A plate on two posts carries the straight screw track and its separator, about 4 kg that vibrates. x is from the track's slot, y runs back from the front post, z 0 is the plate's top.

Below: posts of 70 x 35 mm centred at x -5, y 0 and 150, with M6 threads at x -22.5 and 12.5. An air valve hangs at x -47, y 83 and 97 (M3 screws from below). A second valve hangs at x 41, y 96 and 114, with M4 threads in its top.

Above: a vibrator with a flat foot 44 x 126 mm, M5 at x 0, y 48 and 162; separator feet, M4 at x -29.5 and 11.5, y ±15; a sensor bracket, M4 at x -35, y 131 and 171.

A 10 mm hose passes down through the plate at a slant, from x -10, y 21 at the top to x -8, y 25 at the bottom. Yearly need: 200.

The outermost fixings set the outline: 111 x 214 mm, flat. It is laser-cut from 10 mm 6061 and drilled in a jig, and tumbling breaks its edges.

Ten millimetres gives real threads in the plate itself. An M5 x 16 through the vibrator's 8 mm foot has 8 mm of thread. Everything that stands on top, and the valve at the left, screws straight in without nuts.

The post screws are countersunk, because the rear pair lies at or under the vibrator's foot, which must sit flat. The right-hand valve is held from above, also with countersunk screws.

The hose crosses at a slant, so its opening is a slot of 20 x 13 mm turned 60 degrees, along the way the hose leans. That leaves a 10 mm hose free while the plate shakes.

The model, in CadQuery:

```python
"""Stand plate."""

from math import cos, radians, sin
import cadquery as cq

CLEARANCE = {3: 3.4, 4: 4.5, 5: 5.5, 6: 6.6, 8: 9}


def grid(xs, ys):
    return [(x, y) for x in xs for y in ys]


def pair(half, middle=0):
    return (middle - half, middle + half)


hose_d = 10
post_d = 35
post_x = -5
post_ys = (0, 150)
stand_x, stand_y, stand_t = (-61, 50), (-28, 186), 10
vibrator_y = 105
vibrator_len = 100
gate_x = (-42, 24)
shuttle_y = 4
shuttle_w = 11
shuttle_stroke = 15
drop_y = shuttle_y + shuttle_w / 2 + 2.7
hose_heading = 60
gate_leg_t = 2.5
gate_leg_foot = 21
gallows_x = -50
gallows_y = (121, 181)
gate_foot_x = gate_leg_foot - gate_leg_t - 6
hose_at = (
    -shuttle_stroke + 12.5 * cos(radians(hose_heading)),
    drop_y + 12.5 * sin(radians(hose_heading)),
)

gate_valve_screws = grid([-47], pair(7, 90))
post_top_screws = grid(pair(post_d / 2, post_x), post_ys)
vibrator_screws = grid([0], pair(vibrator_len / 2 + 7, vibrator_y))
gate_foot_screws = grid((gate_x[0] + gate_foot_x, gate_x[1] - gate_foot_x), pair(15))
gallows_screws = grid([gallows_x + 15], (gallows_y[0] + 10, gallows_y[1] - 10))
blow_valve_screws = grid([46 - 5], pair(9, 105))

result = (
    cq.Workplane("XY")
    .box(stand_x[1] - stand_x[0], stand_y[1] - stand_y[0], stand_t, centered=False)
    .translate((stand_x[0], stand_y[0], -stand_t))
    .edges("|Z")
    .fillet(2)
    # for the feed hose
    .pushPoints([hose_at])
    .slot2D(20, hose_d + 3, hose_heading)
    .cutBlind(-stand_t)
    # countersunk clearance holes
    .pushPoints(post_top_screws)
    .cskHole(CLEARANCE[6], 2 * 1.12 * 6, 90)
    .pushPoints(blow_valve_screws)
    .cskHole(CLEARANCE[4], 2 * 1.12 * 4, 90)
    # tapped holes, right through
    .pushPoints(vibrator_screws)
    .hole(5)
    .pushPoints(gate_foot_screws + gallows_screws)
    .hole(4)
    .pushPoints(gate_valve_screws)
    .hole(3)
)
```
